A petrol tank of 1.5 mm sheet steel is too thin to hold a thread, yet four fittings have to be screwed into it: two taps in its floor and two breather valves in its back. Each has an M10 thread 11 mm long and seals with a bonded washer under a 17 mm hexagon. The tank has a 16 mm hole for each. A tap reaches 56 mm beyond its seat, and a branch may pull on its end with 100 N. Fuel should drain down to the floor, and nothing may leak under vibration. 800 of these are needed a year.

The thread needs depth and the seal needs a flat face, so a small turned boss is welded to the sheet. S235 welds well to it.

The body is 22 mm in diameter and 12 mm high. Its face carries the whole 17 mm hexagon, which is 19.6 mm over the corners, and the bonded washer. The M10 thread runs right through, longer than the fitting's 11 mm, so the fitting never bottoms before its washer is tight.

A spigot of 15.8 mm drops into the 16 mm hole and centres the boss for welding. It is 1.5 mm long, just the sheet's thickness. It therefore ends flush inside, and no rim holds back the last of the fuel. The shoulder lies on the sheet and passes the branch's pull into it round the full 22 mm. It is turned from bar and tapped.

CAD program (CadQuery, mm):

```python
"""Tap boss."""

import cadquery as cq

SKIN = 1.5
WELD_PLAY = 0.2  # off a spigot that is welded into a cut hole
LEAD = 0.5  # lead-in chamfers
TANK_T = SKIN
TAP_BOSS_D = 22
TAP_BOSS_H = 12
TAP_HOLE = 16


def make_tap_boss():
    return (
        cq.Workplane("XY")
        .circle(TAP_BOSS_D / 2)
        .extrude(TAP_BOSS_H)
        .faces(">Z")
        .edges()
        .chamfer(LEAD)
        .union(cq.Workplane("XY").circle((TAP_HOLE - WELD_PLAY) / 2).extrude(-TANK_T))
        .cut(cq.Workplane("XY", origin=(0, 0, -TANK_T)).circle(10 / 2).extrude(TANK_T + TAP_BOSS_H))
    )


result = make_tap_boss()
```
